The pedestal carries a tabletop robot arm indoors and houses its shoulder motor. Datum: shoulder axis at table level, y rearward, z up.

Table: four M8 on a 150 mm square, 6 mm dowels at x ±76. Top, z 168: flange Ø138, spigot Ø96, six M5 on Ø120, first on x. Below: adapter Ø93 to z 157, 60 mm square motor to z 62. Cable gland: M32×1.5 at y 136, z 171. Rear plate: 130×158 at y 165, four M4 121.5×112 apart, centred at z 80. Tie bracket: M4 at x ±23, y 150, z 151. Bottom cover: four M3 on Ø140 from 20°, z 4.

Two stop rings lie at z 170 on M3 screws at (±29.4, 89.6). Their feet, 18×9.5, push inward and rearward at (±25.5, 93.4), 44° off x, with 18 kN in a crash. The arm sweeps above z 182 and tilts the flange with 80 N m. Its Ø16 stop pin hangs down to z 172 at radius 85, and swings 133° each way from the front before it meets a stop ring's bumper. Yearly: 3,000.

Column, cable space, foot and stops in one piece at 3,000 a year mean a die casting in A380. Two side slides and a rear slide free the shape, and only seats are milled.

The column is 133 mm across. Its core tapers 0.8°, so the wall grows from 3.5 mm at the foot to 5.4 mm below the rim. In the rim under the flange, where the tilt comes in, it is about 8 mm at the front and sides. Across the cable space the rim runs on as a lintel, 5.7 mm thick in the middle and under 2 mm at its ends. The cable space opens fully to the rear, and the rear plate closes it.

The foot is cored from below and stands on four 22 mm pads, one at each bolt, so only small faces need milling flat. Two ribs tie each pad to the column.

One wedge between the two stop rings backs both. A foot of 18×9.5 mm presses it with 18,000 / 171 = 105 MPa, below A380's yield of about 160. Cored 5 mm holes keep the wedge from becoming a thick lump. It ends at z 179.5, 2.5 mm under the sweeping arm.

The part in FreeCAD (millimetres):

```python
"""Pedestal."""

import math
import FreeCAD as App
import Part
from FreeCAD import Vector

J1_RANGE = 132
OVERTRAVEL = 1  # degrees from the end of a range to its bumper
CENTRE = [(0, 0)]
PITCH = {3: 0.5, 4: 0.7, 5: 0.8, 8: 1.25, 10: 1.5, 12: 1.75}
TAP_DRILL = {3: 2.5, 4: 3.3, 5: 4.2}
THREAD_DEPTH = {3: 8, 4: 10, 5: 11.5}  # of blind holes
CLEAR = {3: 3.4, 4: 4.5, 5: 5.5, 8: 9}
COUNTERBORE = {3: 6.5, 4: 8, 5: 9.5, 8: 17}
LEAD_IN = 0.5
REAM_RELIEF = 0.8  # the drill goes this much deeper than the reamer
STOCK = 0.6  # on cast faces that are machined
DRAFT = 1.5
RIB = 3


def polar(radius, angle):
    return radius * math.cos(math.radians(angle)), radius * math.sin(math.radians(angle))


def circle_of(count, diameter, start=0):
    return [polar(diameter / 2, start + 360 * k / count) for k in range(count)]


def corners(length, width, centre=(0, 0)):
    return [(centre[0] + a * length / 2, centre[1] + b * width / 2) for a, b in ((1, 1), (-1, 1), (-1, -1), (1, -1))]


def tan(angle):
    return math.tan(math.radians(angle))


FOOT, FOOT_CORNER, FOOT_TOP, FOOT_RELIEF, FOOT_FALL = 172, 10, 13, 2, 0.6
FOOT_BOLTS, FOOT_SEAT = corners(150, 150), 11.5
FOOT_PAD = 22
FOOT_RIM, FOOT_POCKET, FOOT_RIB, FOOT_RIB_SPREAD = 4, 7, 7, 13
FOOT_DOWELS, FOOT_DOWEL_D, FOOT_DOWEL_DEPTH = [(-76, 0), (76, 0)], 6, 6
COLUMN_R, COLUMN_FILLET, COLUMN_TOP = 66.5, 7, 168
RIM_R, RIM_Z, RIM_TAPER_Z, RIM_EDGE = 69, 150, 139, 2
ROOM_R, CEILING, CORE_DRAFT, FLANGE_BORE, LINTEL_R = 63, 163, 0.8, 96, 60.5
BOX_W, BOX_REAR, BOX_WALL, BOX_FRONT, BOX_FLOOR, BOX_ROOF = 130, 165, 3.5, 23, 11, 162  # cable box
BOX_SCREWS = corners(121.5, 112, (0, 80))  # across and up on the rear face
BOTTOM_SCREWS, BOTTOM_SEAT, BOTTOM_THREAD = circle_of(4, 140, 20), 4, 5.6
CONDUIT_FOOT = (0, 136)
CONDUIT_THREAD = 32
GLAND_SEAT = COLUMN_TOP + 3
SLEEVE_D = 28
TIE_BAR_Y, TIE_BAR_SCREWS, TIE_BAR_THREAD = CONDUIT_FOOT[1] + SLEEVE_D / 2, [(-23, 151), (23, 151)], 7.5  # across and up
FLANGE_TOP = 180
FLANGE_SCREWS = circle_of(6, 120)
LINK_BOTTOM = 182
J1_STOP_R = 85
PIN_D = 16
CRUSH_D = 32
CRUSH_T = 9.53
CRUSH_NOSE = 19
CRUSH_TAIL = 22
CRUSH_SCREW_X = 16.5
BUMPER_T = 2
STOP_LEAN = 3  # each ring lies along the chord of the pin's stroke
ABUTMENT_W, ABUTMENT_BACK, ABUTMENT_CORNER, ABUTMENT_DRAFT, ABUTMENT_STOCK = 22, 8, 2, 2, 0.8
STOP_PAD, STOP_PAD_X, STOP_PAD_TOP = (40, 6.6), 4, COLUMN_TOP + 2
STOP_POCKET, STOP_POCKET_Y, STOP_POCKET_FLOOR = (22, 10), 95, COLUMN_TOP - 1
STOP_CORE = 5
BASE_STOP_CORES = [(side * x, y) for x, y in ((18, 93), (24, 100), (16, 101)) for side in (1, -1)]


def place(x=0, y=0, z=0, angle=0):
    return App.Placement(Vector(x, y, z), App.Rotation(Vector(0, 0, 1), angle))


def stop_places(joint, radius, travel):
    """Both crush rings of a joint, with x along the blow; the pin meets their bumpers just past its travel."""
    pins = [(side, joint * place(angle=side * (travel + OVERTRAVEL)) * place(radius)) for side in (1, -1)]
    return [pin * place(angle=side * (90 + STOP_LEAN)) * place(PIN_D / 2 + BUMPER_T + CRUSH_NOSE) for side, pin in pins]


def stop_spots(stops, along, across=0):
    spots = [(stop * place(along, side * across)).Base for stop, side in zip(stops, (1, -1))]
    return [(spot.x, spot.y) for spot in spots]


BASE_STOPS = stop_places(place(0, 0, STOP_PAD_TOP, -90), J1_STOP_R, J1_RANGE)
BASE_STOP_SCREWS = stop_spots(BASE_STOPS, CRUSH_SCREW_X)
CAP_D = 45


def bends(points):
    """Each corner of an outline, the directions to its neighbours and half the angle between them."""
    found = []
    for before, corner, after in zip(points[-1:] + points[:-1], points, points[1:] + points[:1]):
        a, b = (before - corner).normalize(), (after - corner).normalize()
        found.append((corner, a, b, a.getAngle(b) / 2))
    return found


def rounded(points, radii):
    """A closed outline with a radius at each corner, 0 for a sharp one."""
    turns = []
    for (corner, a, b, half), r in zip(bends(points), radii):
        if r:
            reach = r / math.tan(half)
            middle = corner + (a + b).normalize() * (r / math.sin(half) - r)
            turns.append((corner + a * reach, middle, corner + b * reach))
        else:
            turns.append((corner, None, corner))
    edges = []
    for (start, middle, end), following in zip(turns, turns[1:] + turns[:1]):
        if middle is not None:
            edges.append(Part.Arc(start, middle, end).toShape())
        edges.append(Part.makeLine(end, following[0]))
    return Part.Wire(edges)


def tapered(outline, radius, z, height, draft):
    """A prism on a convex outline with rounded corners, narrowing away from z."""
    inset = abs(height) * tan(draft)
    root = [Vector(x, y, z) for x, y in outline]
    tip = [corner + (a + b).normalize() * (inset / math.sin(half)) + Vector(0, 0, height) for corner, a, b, half in bends(root)]
    wires = [rounded(root, [radius] * len(root)), rounded(tip, [radius - inset] * len(tip))]
    return Part.makeLoft(wires, True, True)


def slot(length, width, y, z):
    x, r = (length - width) / 2, width / 2
    a, b, c, d = Vector(-x, y - r, z), Vector(x, y - r, z), Vector(x, y + r, z), Vector(-x, y + r, z)
    return Part.Wire([
        Part.makeLine(a, b),
        Part.Arc(b, Vector(x + r, y, z), c).toShape(),
        Part.makeLine(c, d),
        Part.Arc(d, Vector(-x - r, y, z), a).toShape(),
    ])


def rear(solids):
    """Stands solids up, so that their plan is across and up and their z is -y."""
    return [solid.rotated(Vector(0, 0, 0), Vector(1, 0, 0), 90) for solid in solids]


def turned(profile, at=CENTRE, radii=None):
    """A profile of (radius, z) revolved about upright axes."""
    wire = rounded([Vector(r, 0, z) for r, z in profile], radii or [0] * len(profile))
    body = Part.Face(wire).revolve(Vector(0, 0, 0), Vector(0, 0, 1), 360)
    return [body.translated(Vector(x, y, 0)) for x, y in at]


def holes(d, z0, z1, at=CENTRE):
    return [Part.makeCylinder(d / 2, abs(z1 - z0), Vector(x, y, min(z0, z1))) for x, y in at]


def register(d, mouth, floor, at=CENTRE):
    """A bored seat with its lead-in."""
    way = math.copysign(LEAD_IN, floor - mouth)
    return turned([(0, mouth), (d / 2 + LEAD_IN, mouth), (d / 2, mouth + way), (d / 2, floor), (0, floor)], at)


def dowel_holes(d, mouth, floor, at):
    return holes(d, mouth, floor, at) + holes(round(d) - 0.2, mouth, floor + math.copysign(REAM_RELIEF, floor - mouth), at)


def blind_threads(size, mouth, way, at=CENTRE, depth=None):
    """Tapped up (1) or down (-1) from the mouth, and drilled three pitches further."""
    end, core = mouth + way * (depth or THREAD_DEPTH[size]), TAP_DRILL[size] / 2
    floor = end + way * 3 * PITCH[size]
    return turned([(0, mouth), (size / 2, mouth), (size / 2, end), (core, end), (core, floor), (0, floor + way * core * tan(20))], at)


def abutment(stops, root):
    """The wedge between the tails of a joint's crush rings, with stock on both faces."""
    inner, outer = [stop_spots(stops, CRUSH_TAIL - ABUTMENT_STOCK, side * ABUTMENT_W / 2) for side in (1, -1)]
    back = stop_spots(stops, CRUSH_TAIL + ABUTMENT_BACK, -ABUTMENT_W / 2)
    wedge = [*inner[::-1], outer[0], *back, outer[1]]
    return tapered(wedge, ABUTMENT_CORNER, root, stops[0].Base.z + CRUSH_T - root, ABUTMENT_DRAFT)


def abutment_faces(stops):
    block = Part.makeBox(2 * CRUSH_TAIL, CRUSH_D, CRUSH_T + 1, Vector(-CRUSH_TAIL, -CRUSH_D / 2, 0))
    return [block.transformed(stop.toMatrix()) for stop in stops]


def bosses(d, root, tip, at=CENTRE, draft=DRAFT):
    """Drafted rounds, d across at the tip."""
    return turned([(0, root), (d / 2 + abs(tip - root) * tan(draft), root), (d / 2, tip), (0, tip)], at)


def cored(d, mouth, floor, at=CENTRE, draft=3):
    return bosses(d, mouth, floor, at, draft)


def ribs(lines, root, tip, draft=DRAFT, width=RIB):
    """Drafted ribs, each from one point of the plan to another."""
    foot, walls = width / 2 + abs(tip - root) * tan(draft), []
    for start, end in lines:
        run = Vector(*end, 0) - Vector(*start, 0)
        across = Vector(-run.y, run.x, 0).normalize()
        section = [Vector(*start, z) + across * side for side, z in ((-foot, root), (foot, root), (width / 2, tip), (-width / 2, tip))]
        walls.append(Part.Face(Part.makePolygon(section + section[:1])).extrude(run))
    return walls


def column_room():
    profile = [(0, 0), (ROOM_R, 0), (ROOM_R - CEILING * tan(CORE_DRAFT), CEILING), (0, CEILING)]
    room = turned(profile, radii=[0, 0, 1.5, 0])[0]
    return room.cut(bosses(9, CEILING + 1, CEILING - 12.5, FLANGE_SCREWS, 3))


def box_room():
    outline = corners(BOX_W - 2 * BOX_WALL, BOX_ROOF - BOX_FLOOR, (0, (BOX_FLOOR + BOX_ROOF) / 2))
    room = rear([tapered(outline, 4, -BOX_REAR - STOCK, BOX_REAR + STOCK - BOX_FRONT, CORE_DRAFT)])[0]
    # The column's rim runs on across the box as a lintel
    room = room.cut(turned([(0, RIM_Z - 4), (LINTEL_R, RIM_Z), (LINTEL_R, COLUMN_TOP), (0, COLUMN_TOP)], [(0, COLUMN_R - LINTEL_R)]))
    room = room.cut(rear(bosses(8, 0, -BOX_REAR - 1, BOX_SCREWS, 0.55)))
    # Two lugs hang from the roof for the tie bracket
    room = room.cut(rear(bosses(8, 0, -TIE_BAR_Y, TIE_BAR_SCREWS, 0.55)))
    return room.cut(rear(ribs([(lug, (lug[0], COLUMN_TOP)) for lug in TIE_BAR_SCREWS], 0, -TIE_BAR_Y, 0.55)))


def under_foot_top():  # the foot's top falls a little to each side for the slides
    edge = FOOT_TOP - FOOT * tan(FOOT_FALL)
    outline = [(-FOOT, -FOOT), (FOOT, -FOOT), (FOOT, edge), (0, FOOT_TOP), (-FOOT, edge), (-FOOT, -FOOT)]
    return Part.Face(Part.makePolygon([Vector(x, -FOOT, z) for x, z in outline])).extrude(Vector(0, 2 * FOOT, 0))


def pedestal_casting():
    top, half = COLUMN_TOP + STOCK, FOOT / 2
    # Foot
    foot = tapered(corners(FOOT, FOOT), FOOT_CORNER, FOOT_TOP + 1, FOOT_RELIEF - FOOT_TOP - 1, DRAFT)
    foot = foot.common(under_foot_top())
    # Column with its root fillet and rim
    root = FOOT_SEAT - 0.2
    column = turned([(0, FOOT_POCKET), (half - 8, FOOT_POCKET), (half - 8, root), (COLUMN_R, root), (COLUMN_R, RIM_TAPER_Z),
                     (RIM_R, RIM_Z), (RIM_R, top - RIM_EDGE), (RIM_R - RIM_EDGE, top), (0, top)],
                    radii=[0, 0, 0, COLUMN_FILLET, COLUMN_FILLET, COLUMN_FILLET, 0, 0, 0])
    # Cable box
    outline = [Vector(x, 0, z) for x, z in corners(BOX_W, top - FOOT_POCKET, (0, (FOOT_POCKET + top) / 2))]
    box = Part.Face(rounded(outline, [0, 0, 4.5, 4.5])).extrude(Vector(0, BOX_REAR + STOCK, 0))
    casting = foot.fuse(column).removeSplitter().fuse(box).removeSplitter()
    # The foot is cored from below and stands on a pad at each corner, which two ribs tie to the column
    inside = FOOT - 2 * FOOT_RIM
    casting = casting.cut(tapered(corners(inside, inside), FOOT_CORNER, FOOT_RELIEF, FOOT_POCKET - FOOT_RELIEF, 5))
    casting = casting.fuse([tapered(corners(FOOT_PAD, FOOT_PAD, centre), FOOT_CORNER, FOOT_POCKET + 1, -FOOT_POCKET - 1 - STOCK, DRAFT)
                            for centre in corners(FOOT - FOOT_PAD - 1, FOOT - FOOT_PAD - 1)]).removeSplitter()
    casting = casting.fuse(ribs([(bolt, polar(COLUMN_R, 45 + 90 * k + side * FOOT_RIB_SPREAD))
                                 for k, bolt in enumerate(FOOT_BOLTS) for side in (1, -1)],
                                FOOT_POCKET + 1, FOOT_RELIEF, 4, FOOT_RIB)).removeSplitter()
    casting = casting.fuse(bosses(13, FOOT_POCKET + 1, FOOT_RELIEF, FOOT_DOWELS, 4)).removeSplitter()
    casting = casting.fuse(bosses(2 * COLUMN_R, FOOT_POCKET + 1, BOTTOM_SEAT, draft=6)).removeSplitter()
    casting = casting.fuse(bosses(8, FOOT_POCKET + 1, BOTTOM_SEAT, BOTTOM_SCREWS, 6)).removeSplitter()
    casting = casting.cut(cored(CLEAR[8] - 2, -STOCK, FOOT_TOP, FOOT_BOLTS))
    casting = casting.cut(cored(FOOT_DOWEL_D - 2, FOOT_RELIEF, FOOT_RELIEF + FOOT_DOWEL_DEPTH, FOOT_DOWELS, 4))
    casting = casting.cut(column_room()).cut(box_room())
    # A narrow pad under each of J1's crush rings, and the cored abutment between them
    pad = tapered(corners(*STOP_PAD, (STOP_PAD_X, 0)), ABUTMENT_CORNER, top - 1 - STOP_PAD_TOP, STOP_PAD_TOP - top + 1, 6)
    casting = casting.fuse([pad.transformed(stop.toMatrix()) for stop in BASE_STOPS]).removeSplitter()
    casting = casting.fuse(abutment(BASE_STOPS, top - 1)).removeSplitter()
    length, width = STOP_POCKET
    spread = 2 * (LINK_BOTTOM - STOP_POCKET_FLOOR) * tan(3)
    casting = casting.cut(Part.makeLoft([slot(length, width, STOP_POCKET_Y, STOP_POCKET_FLOOR),
                                         slot(length + spread, width + spread, STOP_POCKET_Y, LINK_BOTTOM)], True, True))
    casting = casting.cut(cored(STOP_CORE, STOP_PAD_TOP + CRUSH_T, STOP_POCKET_FLOOR, BASE_STOP_CORES))
    casting = casting.fuse(bosses(CAP_D - 4, top - 1, GLAND_SEAT + STOCK, [CONDUIT_FOOT], 6)).removeSplitter()
    casting = casting.cut(cored(FLANGE_BORE - 2, top, CEILING - 2))
    casting = casting.cut(cored(2.6, top, top - 14, FLANGE_SCREWS, 2.6))
    return casting.cut(cored(CONDUIT_THREAD - 3.5, GLAND_SEAT + STOCK, BOX_ROOF - 2, [CONDUIT_FOOT]))


pedestal = pedestal_casting()
pedestal = pedestal.common(Part.makeBox(2 * FOOT, 2 * BOX_REAR, LINK_BOTTOM, Vector(-FOOT, -BOX_REAR, 0)))  # pads and rear face
pedestal = pedestal.cut(holes(2 * RIM_R + 4, COLUMN_TOP, FLANGE_TOP))
pedestal = pedestal.cut(holes(CAP_D, GLAND_SEAT, FLANGE_TOP, [CONDUIT_FOOT]))
pedestal = pedestal.cut(register(FLANGE_BORE, COLUMN_TOP, CEILING - 3))
pedestal = pedestal.cut(blind_threads(5, COLUMN_TOP, -1, FLANGE_SCREWS))
pedestal = pedestal.cut(abutment_faces(BASE_STOPS))
pedestal = pedestal.cut(holes(3, STOP_PAD_TOP, BOX_ROOF - 2, BASE_STOP_SCREWS))
pedestal = pedestal.cut(holes(CONDUIT_THREAD, GLAND_SEAT, BOX_ROOF - 5, [CONDUIT_FOOT]))
pedestal = pedestal.cut(holes(CLEAR[8], 0, FOOT_TOP, FOOT_BOLTS))  # four M8 on a 150 mm square
pedestal = pedestal.cut(holes(COUNTERBORE[8], FOOT_SEAT, FOOT_TOP + 1, FOOT_BOLTS))
pedestal = pedestal.cut(dowel_holes(FOOT_DOWEL_D, 0, FOOT_RELIEF + FOOT_DOWEL_DEPTH, FOOT_DOWELS))
pedestal = pedestal.cut(blind_threads(3, BOTTOM_SEAT, 1, BOTTOM_SCREWS, BOTTOM_THREAD))
pedestal = pedestal.cut(rear(blind_threads(4, -BOX_REAR, 1, BOX_SCREWS)))
pedestal = pedestal.cut(rear(blind_threads(4, -TIE_BAR_Y, 1, TIE_BAR_SCREWS, TIE_BAR_THREAD)))

result = pedestal.removeSplitter()
Part.show(result)
```
